Needed: the housing between a robot's column and its head. It nods on two links and carries the head's post. Everything counts from the nod axis at mid-width.

The links' ends are round, radius 36.5 about the axis, and lie from 40.5 to 64 out on each side. Right: a servo, 28.5 x 46.5 x 34, face at 26, tail up to 35.25, on a plate with M3 screws 26.5 in front and behind, at heights 0 and ±9. Left: a Ø30 bearing cup seats at 44, three M2.5 on Ø54, 0.75 float. Top: the post's Ø50 flange sits at 40 with four M3 on Ø40; leads rise through its Ø24 mouth. The head's Ø105 collar starts at 46. Its stop lug, 5 wide at radius 33 to 41, hangs to 40.8, points forward and stops at 64° each way.

Nod stops at 49° each way. For that each link has a lug, 5 wide at radius 31.5 to 35.5, which points down the link. The right one meets ribs on the lid, Ø67.4, that closes the right side from 36 to 39. Servo 3.7 N m, head swivel 1.44 N m, side moment 4 N m. Plugs are reached from behind, under a cover on two M2.5 screws, 3 below the axis, 31 to the left and 11 to the right. 100 a year.

A round block lying across and a round flange standing upright meet in this part, with servo lugs inside. Powder-printed PA12 makes that in one piece, painted afterwards.

The block has the links' radius, 36.5, and is 78 wide. The flange is Ø104, to match the head's collar, and starts at 37.5. That leaves 1 mm over the links' ends, and since these are round about the nod axis, the gap stays the same as the head nods.

The post stands on a 4 mm deck from 36 to 40, which clears the servo's tail by 0.75. A Ø50.6 ring centres the post, four through-holes take M3 inserts, and a Ø32 opening passes the leads. The top is dished round the post, and two ribs, 5 wide and 3.5 high, stay in the dish as head stops. The lug's inner corner meets them first, at 63°, 1° early but past the head's swing of 60°; for 64° each rib must stand 0.9° further round from the front. They take 1.44 / 0.033 = 44 N. Ribs on the left cheek end the nod, and a small rear opening gives access to the plugs.

The part in CadQuery (millimetres):

```python
"""Neck. From the brief's datum x points to the rear, y up, and z right along the nod axis. J5 is the nod, J6 the head's swivel."""

import math
import cadquery as cq

WALL = 2.5
FIT = 0.3  # play on each side of printed and laser-cut pieces
INSERT_D = {2: 3, 2.5: 3.5, 3: 4}
INSERT_HOLE_L = 6
SWING = {"J5": 45, "J6": 60}  # to each side of upright
SERVO_FACE = 26  # J5
STOP_W = 5
STOP_BEYOND = 4
BLOCK_R = 36.5
BLOCK_HALF = 39
CHEEK = 3
LID_Z = BLOCK_HALF - CHEEK
LUG_X, LUG_Y, LUG_EDGE, LUG_DEEP = 26.5, 9, 4, 8  # servo plates' screws
STOP_RIB_RS, STOP_RIB_ANGLE, STOP_RIB_H, STOP_LUG_R = (31.3, 33.7), 15, 8, 31.5  # stops of the pitch joints
HATCH_LOW, HATCH_HIGH, HATCH_RIGHT, HATCH_SCREWS = -24, 6, 16, (-3,)  # a rear cover reaches from y = low to high, and from the left cheek to z = right
HATCH_BOSS_W, HATCH_BOSS_XS, HATCH_SEAT_X, HATCH_SCREW_IN = 8, (27.5, 32.5), 34.5, 5
WAIST_R, FLANGE_D, FLANGE_FROM, FLANGE_TOP, FLANGE_R = 35.5, 104, 37.5, 43.5, 4.5
WAIST_FROM, DECK_FROM, DECK_TOP, DECK_BORE = 17, 36, 40, 32
CUP_D = 30
CUP_SEAT_Z = 44
CUP_PCD = 54
CUP_BOSS_D = 7.5
CUP_FLOAT = 0.75
NECK_POST_D = 50
NECK_POST_PCD = 40
NECK_STOP_R = 37
NECK_STOP_L = 22

PLATE_SCREWS = [(x, y) for x in (-LUG_X, LUG_X) for y in (-LUG_Y, LUG_Y)]
LID_SCREWS = [(-LUG_X, 0), (LUG_X, 0)]


def level(z):
    return cq.Workplane("XY", origin=(0, 0, z))


def height(y):
    return cq.Workplane("ZX", origin=(0, y, 0))


def polar(radius, angle):
    a = math.radians(angle)
    return radius * math.cos(a), radius * math.sin(a)


# the block's round out to the middle of its wall
core = level(0).circle(BLOCK_R - WALL / 2).extrude(BLOCK_HALF, both=True)


def stop_ribs():
    """Two ribs for the left cheek; the left link's lug runs between them."""
    inside, outside = STOP_RIB_RS
    turn = SWING["J5"] + STOP_BEYOND + math.degrees(math.asin(STOP_W / 2 / STOP_LUG_R))
    ribs = level(-BLOCK_HALF)
    for start in (turn - 90, -turn - STOP_RIB_ANGLE - 90):
        middle, end = start + STOP_RIB_ANGLE / 2, start + STOP_RIB_ANGLE
        ribs = (
            ribs.moveTo(*polar(inside, start))
            .lineTo(*polar(outside, start))
            .threePointArc(polar(outside, middle), polar(outside, end))
            .lineTo(*polar(inside, end))
            .threePointArc(polar(inside, middle), polar(inside, start))
            .close()
        )
    return ribs.extrude(-STOP_RIB_H)


def block(edge_r):
    """A tub that is open on the drive side, with two lugs for each servo and three bosses for each idler's cup."""
    tub = level(0).circle(BLOCK_R).extrude(BLOCK_HALF, both=True).edges("%CIRCLE").fillet(edge_r)
    tub = tub.cut(level(-LID_Z).circle(BLOCK_R - WALL).extrude(LID_Z + BLOCK_HALF))
    tub = tub.union(stop_ribs())
    lugs = (
        level(SERVO_FACE)
        .pushPoints([(-BLOCK_R, 0), (BLOCK_R, 0)])
        .rect(2 * (BLOCK_R - LUG_X + LUG_EDGE + 0.5), 2 * (LUG_Y + LUG_EDGE + 0.5))
        .extrude(-LUG_DEEP)
        .intersect(core)
    )
    inserts = level(SERVO_FACE).pushPoints(PLATE_SCREWS + LID_SCREWS).circle(INSERT_D[3] / 2).extrude(-INSERT_HOLE_L)
    tub = tub.union(lugs).cut(inserts)

    cup = level(-CUP_SEAT_Z).circle(CUP_D / 2 + CUP_FLOAT).extrude(CUP_SEAT_Z - LID_Z)
    cup_bosses = (
        level(-CUP_SEAT_Z)
        .polarArray(CUP_PCD / 2, 90, 360, 3)
        .circle(CUP_BOSS_D / 2)
        .extrude(CUP_SEAT_Z - BLOCK_HALF)
    )
    cup_inserts = (
        level(-CUP_SEAT_Z)
        .polarArray(CUP_PCD / 2, 90, 360, 3)
        .circle(INSERT_D[2.5] / 2)
        .extrude(INSERT_HOLE_L)
    )
    return tub.cut(cup).union(cup_bosses).cut(cup_inserts)


def hatch_screws():
    """Where a rear cover lies on its bosses; z points to the rear."""
    places = [(y, z) for y in HATCH_SCREWS for z in (HATCH_SCREW_IN - LID_Z, HATCH_RIGHT - HATCH_SCREW_IN)]
    return cq.Workplane("YZ", origin=(HATCH_BOSS_XS[1], 0, 0)).pushPoints(places)


def hatch_wall(over=0.0):
    """The stretch of a block's wall that a rear cover takes, with a pad at each screw."""
    length = LID_Z + HATCH_RIGHT
    window = cq.Workplane("XY", origin=(0, HATCH_LOW, -LID_Z)).box(
        2 * BLOCK_R, HATCH_HIGH - HATCH_LOW, length, centered=False
    )
    pads = hatch_screws().rect(HATCH_BOSS_W + 2 * FIT, 2 * HATCH_SCREW_IN).extrude(HATCH_SEAT_X - HATCH_BOSS_XS[1])
    return level(-LID_Z).circle(BLOCK_R + over).circle(BLOCK_R - WALL).extrude(length).intersect(window).union(pads)


def opened(tub):
    """The block with its rear hatch, through which the plugs are reached."""
    inner, outer = HATCH_BOSS_XS
    reach = HATCH_SCREW_IN + HATCH_BOSS_W / 2
    for z, deep in ((-LID_Z, reach), (HATCH_RIGHT - reach, reach + HATCH_BOSS_W / 2)):
        bosses = (
            level(z)
            .pushPoints([((inner + BLOCK_R) / 2, y) for y in HATCH_SCREWS])
            .rect(BLOCK_R - inner, HATCH_BOSS_W)
            .extrude(deep)
            .intersect(core)
        )
        tub = tub.union(bosses)
    tub = tub.cut(hatch_wall(1))
    return tub.cut(hatch_screws().circle(INSERT_D[2.5] / 2).extrude(inner - outer))


turret = (
    height(FLANGE_FROM)
    .circle(FLANGE_D / 2)
    .extrude(FLANGE_TOP - FLANGE_FROM)
    .faces("<Y")
    .edges()
    .fillet(FLANGE_R)
    .faces(">Y")
    .edges()
    .fillet(0.8)
    .union(height(0).circle(WAIST_R).extrude(FLANGE_FROM))
    .cut(core)
)

# dished top and the post's pilot
dish_depth = FLANGE_TOP - DECK_TOP
stop_turn = SWING["J6"] + STOP_BEYOND + math.degrees(STOP_W / NECK_STOP_R)
swivel_stops = (  # ribs that end the head's swivel
    height(DECK_TOP)
    .polarArray(NECK_STOP_R, -90 - stop_turn, 2 * stop_turn, 2)
    .rect(NECK_STOP_L, STOP_W)
    .extrude(dish_depth)
)
dish = (
    height(DECK_TOP)
    .circle(FLANGE_D / 2 - FLANGE_R)
    .circle(NECK_POST_D / 2 + WALL)
    .extrude(dish_depth)
    .cut(swivel_stops)
)
pilot = height(DECK_TOP).circle(NECK_POST_D / 2 + FIT).extrude(dish_depth)
turret = turret.cut(dish).cut(pilot)

neck = (
    block(0.6)
    .union(turret)
    .cut(height(WAIST_FROM).circle(WAIST_R - WALL).extrude(DECK_FROM - WAIST_FROM))
    .cut(height(DECK_FROM).circle(DECK_BORE / 2).extrude(DECK_TOP - DECK_FROM))
    .cut(
        height(DECK_FROM)
        .polarArray(NECK_POST_PCD / 2, 45, 360, 4)
        .circle(INSERT_D[3] / 2)
        .extrude(DECK_TOP - DECK_FROM)
    )
)

result = opened(neck)
```
